Two square tubes form the sides of a walking robot's torso. At its foot, each is clamped to a hip by two M4 rods with washers and lock nuts, which would squash the hollow tube. Design the filling that prevents this. Two are needed a year.

- Tube: 12 mm square outside, 9 mm square inside, open at the foot.
- Rods run fore and aft. Measured from the tube's foot and centre line, one is 7 mm up and 2 mm to one side; the other is 30 mm up and 2 mm to the opposite side.
- The second tube is a mirror image, and one design should serve both.
- It goes in from the foot before the rods and must stay put when they are removed.
- Indoor use.

A solid block passes the clamping force from wall to wall. I mill it from 6061 bar, 8.8 mm square, which leaves 0.1 mm a side for the adhesive that holds it in the 9 mm bore. At 38 mm long it reaches 8 mm past the upper rod.

The rods lie 2 mm off centre. A closed 4.5 mm hole there would leave a wall of only 0.15 mm, so each passage is a notch, open to the nearer side. Its round end is centred on the rod, and 4.15 mm of solid metal remains beside it.

The notches run straight through from front to back. Turned half round about its length, the same plug fits the mirrored tube.

The part in FreeCAD (millimetres):

```python
"""Upright plug. Bonded into the upright's foot, where the hip's rods clamp it.

The tube's foot lies at z = 40, and its centre line is the z axis.
"""

from math import copysign
import FreeCAD as App
import Part
from FreeCAD import Vector

PLUG_SIDE, PLUG_L, PLUG_NOTCH = 8.8, 38, 4.5  # solid in the foot of each upright
HIP_X = 122
HIP_RODS = {"top outer": (24, 70), "top inner": (-24, 70), "low inner": (-28, 47), "low outer": (24, 36)}
UPRIGHT_X, UPRIGHT_LOW = 96, 40


def upright_rods():
    return [(HIP_X + x - UPRIGHT_X, z) for x, z in (HIP_RODS["top inner"], HIP_RODS["low inner"])]


def notch(x, z):
    """A round-bottomed notch about a rod at x, z, open to the nearer side."""
    r = PLUG_NOTCH / 2
    y = -PLUG_SIDE
    bottom = x - copysign(r, x)
    outside = x + copysign(PLUG_SIDE, x)
    top, low = Vector(x, y, z + r), Vector(x, y, z - r)
    arc = Part.Arc(top, Vector(bottom, y, z), low).toShape()
    sides = Part.makePolygon([low, Vector(outside, y, z - r), Vector(outside, y, z + r), top])
    profile = Part.Face(Part.Wire([arc] + sides.Edges))
    return profile.extrude(Vector(0, 2 * PLUG_SIDE, 0))


plug = Part.makeBox(PLUG_SIDE, PLUG_SIDE, PLUG_L, Vector(-PLUG_SIDE / 2, -PLUG_SIDE / 2, UPRIGHT_LOW))
for x, z in upright_rods():  # the rods lie off centre, so their holes are open notches
    plug = plug.cut(notch(x, z))

result = plug
Part.show(result)
```
